The liquid tank of a spraying drone sits in a square cradle between its legs. Three sides of the cradle are this part: two carry the tank and one steadies it. Datum: the line through the two corner fittings' tongues.

- The tongues are 12.7 mm square and 28 mm long, and point at each other. Their shoulders are 224 mm apart.
- Each tongue has M4 threads 8 mm from its shoulder, from the cradle's outer side, and 16 mm from it, from below.
- The tank's underside rests 8 mm above the datum line. Its well hangs down 10 mm to the inner side.
- Tank and liquid weigh 12 kg. At full thrust that puts 128 N on each carrying side, spread along it.
- 450 a year; wet with chemicals.

A square tube can slip over the tongues and give the tank a flat seat at once. The size follows from the neighbours: 16 mm outside puts the top 8 mm above the datum and leaves 2 mm to the tank's well. A 1.5 mm wall leaves a 13 mm bore, an easy fit on the 12.7 mm tongue.

Strength is no issue. 128 N spread over 224 mm bends it by 3.6 N m, and on 385 mm³ that is 9 MPa. So I take 6063-T6, a common alloy for drawn square tube, sawn to 224 mm to fill the space between the shoulders.

At each end one 4.5 mm hole goes through the outer wall and one through the lower wall, at 8 and 16 mm. The two screws draw the tongue against two walls, which takes up the 0.3 mm of play in both directions. The rail weighs 53 g and is anodised.

The part in FreeCAD (millimetres):

```python
"""Rail."""

import FreeCAD as App
import Part
from FreeCAD import Vector

CLEAR = {2: 2.4, 3: 3.4, 4: 4.5}
LEG_AT = 132
RAIL_W = 16
RAIL_WALL = 1.5
RAIL_START = 20
RAIL_L = 2 * (LEG_AT - RAIL_START)
RAIL_SCREW_IN = 8
UNDER_SCREW_IN = 16
HANGER_SLEEVE = 8
DOWN = Vector(0, 0, -1)


def box(length, width, height):
    return Part.makeBox(length, width, height, Vector(-length / 2, -width / 2, -height / 2))


def hole(shape, at, along, d, depth):
    return shape.cut(Part.makeCylinder(d / 2, depth, at, along))


through = ()

rail = box(RAIL_L, RAIL_W, RAIL_W)
rail = rail.cut(box(RAIL_L, RAIL_W - 2 * RAIL_WALL, RAIL_W - 2 * RAIL_WALL))
for side in (-1, 1):
    rail = hole(rail, Vector(side * (RAIL_L / 2 - RAIL_SCREW_IN), 0, 0), Vector(0, -1, 0), CLEAR[4], RAIL_W)
    rail = hole(rail, Vector(side * (RAIL_L / 2 - UNDER_SCREW_IN), 0, 0), DOWN, CLEAR[4], RAIL_W)
for x in through:
    rail = hole(rail, Vector(x, 0, 0), Vector(0, -1, 0), CLEAR[4], RAIL_W)
    rail = hole(rail, Vector(x, 0, 0), Vector(0, 1, 0), HANGER_SLEEVE + 0.2, RAIL_W)

result = rail
Part.show(result)
```
